An exoskeleton's backpack holds battery and electronics, and needs a removable rear lid. Heights are from the pack's lower edge, widths from its middle.

- Pack: flat upright opening, 252 mm wide and 338 mm high outside its 2.5 mm walls, also printed and so slightly uncertain in size. M4 threads lie 119 mm either side at 13, 165 and 320 mm.
- Battery: 120 mm wide, from 2.5 to 80.5 mm high. Its rear face should stand 6.5 mm inside the opening, held against a foam pad in front of it.
- Fan: 80 x 80 x 25 mm, holes 71.5 mm apart, centred at 185 mm, drawing air in.
- Controls: stop button and charge socket (16 mm), main switch and leg-release button (19 mm), and a key switch (22.3 mm, with a notch against turning).
- Key and release button must need two hands, and the release must not be pressed by a knock.
- Dry indoor use; one lid a year.

One lid a year, full of holes, bosses and ribs, is a case for nylon powder printing in PA12. The general wall is 3 mm. Up to about 250 mm high the lid bulges by a further 9 mm, and is hollow behind.

Two ribs, 4 mm thick and 40 mm either side, reach 6.5 mm into the pack and press the battery home. Four bosses with M4 inserts carry the fan behind a grille of 4 mm slots. Left open all round, the 9 mm gap between fan and grille would measure about 2200 mm² against the grille's 2700 mm², and the fan could draw nearly half its air from inside the pack. So a ring stands round the grille, 76 mm inside, 80 mm outside and 8.5 mm high. It leaves a gap of 0.5 mm, or about 120 mm², which keeps the fan seated on its bosses.

Pack and lid may shrink differently over their height. So the lower four screws pass 4.8 mm holes, and the top two stand in slots 6 mm long.

Stop, socket, main switch and key switch form a row at 300 mm. The release button sits low on the opposite side from the key, 270 mm away, which one hand cannot span. A collar 10 mm high with a 26 mm bore surrounds it, so a flat knock meets the collar first.

The model, in CadQuery:

```python
"""Lid, drawn as it sits: z runs up, with the pack's lower edge at -25, and y runs backward, with the pack's opening at 385."""

from math import radians, tan
import cadquery as cq

COARSE_M4 = 4.8  # ISO 273 coarse, for the long hole patterns of printed pieces
WALL = 2.5
INSERT_L, BOSS = 8, 10  # M4 heat-set insert and its boss


def mirrored(points):
    """The points and their twins at -X."""
    return [*points, *[(-p[0], *p[1:]) for p in reversed(points) if p[0]]]


PACK_HALF, PACK_Y, PACK_STEP_Y, PACK_Z, PACK_SLOPE = 126, (172, 385), 222, (-25, 370), 15
PACK_REAR_TOP = PACK_Z[1] - (PACK_Y[1] - PACK_Y[0]) * tan(radians(PACK_SLOPE))
LID_T = 3
LID_BULGE = 9
LID_ROUND, LID_SLOTTED, LID_SLOT_L = mirrored([(119, -12), (119, 140)]), mirrored([(119, 295)]), 6  # the top screws stand in slots, which take up the shrinkage of lid and backpack
BATTERY = (120, 150, 78)
BATTERY_Y = PACK_STEP_Y + WALL + 4  # the lid squeezes the pad by a third
FAN_PITCH = 71.5
FAN_Z = 160
FAN_RING = (76, 80, 8.5)  # bore, outside, height: it keeps the fan from drawing the pack's own air, and ends just short of the frame
STOP_AT, CHARGE_AT, SWITCH_AT, RELEASE_KEY_AT = [(x, 275) for x in (78, 26, -26, -78)]
RELEASE_AT, RELEASE_GUARD = (85, 60), (26, 32, 10)  # it takes a second hand, 270 from the key, and lies deep in a collar: bore, outside, height
KEY_SWITCH_HOLE = 22.3
KEY_SWITCH_NOTCH = (3.2, 13)


def upright(y):
    """A workplane across the lid at y, with x to the side and z up."""
    return cq.Workplane("XZ", origin=(0, y, 0))


def rods(y, points, d, depth):
    """Cylinders that run backward from y, at points (x, z)."""
    return upright(y).pushPoints(points).circle(d / 2).extrude(-depth)


FAN_SCREWS = mirrored([(FAN_PITCH / 2, -FAN_PITCH / 2), (FAN_PITCH / 2, FAN_PITCH / 2)])

rear, low, outer = PACK_Y[1], PACK_Z[0], PACK_Y[1] + LID_T
top = PACK_REAR_TOP + 9

lid = (
    cq.Workplane("YZ")
    .polyline([(rear, low), (outer + LID_BULGE, low), (outer + LID_BULGE, 225), (outer, 245), (outer, top), (rear, top)])
    .close()
    .extrude(PACK_HALF, both=True)
)
for y, z, radius in [(outer + LID_BULGE, low, 4), (outer + LID_BULGE, 225, 6), (outer, 245, 6), (outer, top, 1), (rear, top, 1)]:
    lid = lid.edges("|X").edges(cq.selectors.NearestToPointSelector((0, y, z))).fillet(radius)

hollow = (
    cq.Workplane("YZ")
    .polyline([(rear, low + 5), (rear + LID_BULGE, low + 5), (rear + LID_BULGE, 222), (rear, 242)])
    .close()
    .extrude(PACK_HALF - 14, both=True)
)
lid = lid.cut(hollow)

# ribs that keep the battery home
battery_rear = BATTERY_Y + BATTERY[1]
ribs = (
    cq.Workplane("XY", origin=(0, battery_rear, low + 40))
    .pushPoints([(-40, 0), (40, 0)])
    .box(4, rear + LID_BULGE - battery_rear, 60, centered=(True, False, True))
)
lid = lid.union(ribs)

corners = [(x, FAN_Z + z) for x, z in FAN_SCREWS]
lid = lid.union(rods(rear + LID_BULGE - 9, corners, BOSS, 9))
lid = lid.cut(rods(rear + LID_BULGE - 9, corners, 5, INSERT_L + 1.5))

# the fan's inlet
inlet = cq.Workplane("XZ")
for x in range(-30, 31, 6):
    inlet = inlet.moveTo(x, FAN_Z).slot2D(round(2 * (37 ** 2 - x ** 2) ** 0.5), 4, 90)
lid = lid.cut(inlet.extrude(-2 * rear))

# the ring round the inlet
ring = (
    upright(rear + LID_BULGE)
    .pushPoints([(0, FAN_Z)])
    .circle(FAN_RING[1] / 2)
    .extrude(FAN_RING[2])
    .cut(upright(rear + LID_BULGE).pushPoints([(0, FAN_Z)]).circle(FAN_RING[0] / 2).extrude(FAN_RING[2]))
)
lid = lid.union(ring)

guard = rods(outer + LID_BULGE, [RELEASE_AT], RELEASE_GUARD[1], RELEASE_GUARD[2]).cut(
    rods(outer + LID_BULGE, [RELEASE_AT], RELEASE_GUARD[0], RELEASE_GUARD[2])
)
lid = lid.union(guard)

lid = lid.cut(upright(rear).pushPoints(LID_SLOTTED).slot2D(LID_SLOT_L, COARSE_M4, 90).extrude(-LID_T))
for points, d in ((LID_ROUND, COARSE_M4), ([STOP_AT, CHARGE_AT], 16.2), ([SWITCH_AT, RELEASE_AT], 19.2), ([RELEASE_KEY_AT], KEY_SWITCH_HOLE)):
    lid = lid.cut(rods(rear, points, d, 20))

# keeps the key switch from turning
notch = cq.Workplane("XY", origin=(RELEASE_KEY_AT[0], rear, RELEASE_KEY_AT[1])).box(
    KEY_SWITCH_NOTCH[0], LID_T, KEY_SWITCH_NOTCH[1], centered=(True, False, False)
)
lid = lid.cut(notch)
lid = lid.cut(rods(outer, LID_ROUND, 8.5, 20))

result = lid
```
